- When a silicon wafer breaks in a polishing machine, this part keeps the shards out of the drain hose and the waste tank.
- It lies loose in a round recess in the basin's drain: 58 diameter, 4 deep, with a ledge that is open inside 52 diameter.
- An upright tube of 25.4 outside diameter stands in its middle. It is the handle by which the operator lifts the part out, and takes the flow if the part is blocked.
- Up to 1 L/min of fine silica slurry, pH 10 to 11, must run through freely; rinsing with pure water follows.
- The drain below has a bore of 25.
- The only load is its own weight and a handful of shards.
- 40 a year.

Shards must stay and slurry must pass, so I use a perforated disc. It is laser-cut from 1.52 mm stainless steel 304, which withstands the alkaline slurry without a coating that shards could scratch.

The disc is 57 mm across. It drops into the 58 mm recess with 0.5 mm all round and rests on the ledge by 2.5 mm, so wet fingers can lift it out and put it back without aiming.

It has 42 holes of 3.5 mm in two rings. Together they open 42 × 9.6 = 404 mm², 82% of the 491 mm² of the drain's bore. At 1 L/min the slurry passes at 16,700 / 404 = 41 mm/s, so it does not back up. The outer ring ends at 46 mm diameter, inside the ledge, and no hole is covered.

A 25.4 mm hole in the middle takes the tube, which is welded in. The inner ring of holes keeps 1.4 mm of metal to it.

The model, in CadQuery:

```python
"""Drain sieve."""

import cadquery as cq

SIEVE_SEAT_D = 58
OVERFLOW_D = 25.4
SIEVE_T, SIEVE_HOLE, SIEVE_PITCH = 1.52, 3.5, 5.3

d = SIEVE_SEAT_D - 1
bore = OVERFLOW_D

plate = cq.Workplane("XY").circle(d / 2).circle(bore / 2).extrude(SIEVE_T)

for k in range(int(d / 2 / SIEVE_PITCH + 0.4)):
    if 2 * k * SIEVE_PITCH > bore + SIEVE_HOLE:
        holes = (
            cq.Workplane("XY")
            .polarArray(k * SIEVE_PITCH, 0, 360, 6 * k)
            .circle(SIEVE_HOLE / 2)
            .extrude(SIEVE_T)
        )
        plate = plate.cut(holes)

result = plate
```
